A transformer's core, 175 mm deep, stands in a steel frame between two end posts; both posts should be the same piece. Heights count from the post's foot, sideways distances from its middle, depths inward from its outer face. Two cross plates over the coil lie against the post's sides, 187 mm apart, each held by an M10 bolt at height 358 and depth 23. Coil clamping and lifting together pull each bolt upward with 2.5 kN. At height 374 the outer face takes a tank bracket on two M10 bolts, 35 and 65 mm to one side, and small fittings on two M6 bolts, 14 and 70 mm to the other. It works in hot oil; 2,400 a year.

The cross plates need side faces to bolt to and the bracket needs an end face, so the post is a U: a web 187 mm wide with two 38 mm flanges that point toward the core. Inside it measures 181 mm, which leaves 3 mm on each side of the core.

S235 sheet of 3 mm is enough. A 2.5 kN bolt bears on its flange with 2,500 / (10 x 3) = 83 MPa, and the flanges stiffen the web against a pull that acts 23 mm off its face. The post is 392 mm high and so ends 18 mm above the upper row of holes.

The M10 holes are 11 mm and the M6 holes 6.6 mm. Every post has the full set, so either end of the frame takes the same piece. All holes are laser-cut in the flat blank before two bends. In oil it needs no paint.

The model, in CadQuery:

```python
"""Frame upright."""

import cadquery as cq

FLOOR_Z = 22
M6_CLEAR = 6.6
M10_CLEAR = 11
STRIP_W = 175
CORE_BUILD = 55
WINDOW_W = 89
LOOP_W = WINDOW_W + 2 * CORE_BUILD
FRAME_T, FRAME_R, FRAME_FLANGE, FRAME_H, CORE_PAD_T = 3, 3, 38, 392, 6
FRAME_HALF_X, FRAME_HALF_Y = LOOP_W + CORE_PAD_T + FRAME_T, STRIP_W / 2 + 2 * FRAME_T
LEAD_CLEAT_Y = (14, 70)
BRACE_BOLT_X, BRACE_BOLT_Z, TOP_BOLT_Z = 185, 380, 396
BRACKET_BOLT_Y = (35, 65)


def channel(width, depth, thickness, radius, height):
    """A bent U with its back on y = 0 and its legs ending at y = depth."""
    inside = (
        cq.Workplane("XY", origin=(0, thickness, 0))
        .box(width - 2 * thickness, depth, height, centered=(True, False, False))
        .edges("|Z").edges("<Y").fillet(radius)
    )
    return (
        cq.Workplane("XY")
        .box(width, depth, height, centered=(True, False, False))
        .edges("|Z").edges("<Y").fillet(radius + thickness)
        .cut(inside)
    )


upright = channel(2 * FRAME_HALF_Y, FRAME_FLANGE, FRAME_T, FRAME_R, FRAME_H)
upright = (
    upright
    .copyWorkplane(cq.Workplane("YZ", origin=(FRAME_HALF_Y, 0, 0)))
    .pushPoints([(FRAME_HALF_X - BRACE_BOLT_X, BRACE_BOLT_Z - FLOOR_Z)])
    .hole(M10_CLEAR)
    .copyWorkplane(cq.Workplane("XZ"))
    .pushPoints([(x, TOP_BOLT_Z - FLOOR_Z) for x in BRACKET_BOLT_Y])
    .hole(M10_CLEAR)
    .copyWorkplane(cq.Workplane("XZ"))
    .pushPoints([(-x, TOP_BOLT_Z - FLOOR_Z) for x in LEAD_CLEAT_Y])  # for the small fittings
    .hole(M6_CLEAR)
)

result = upright
```
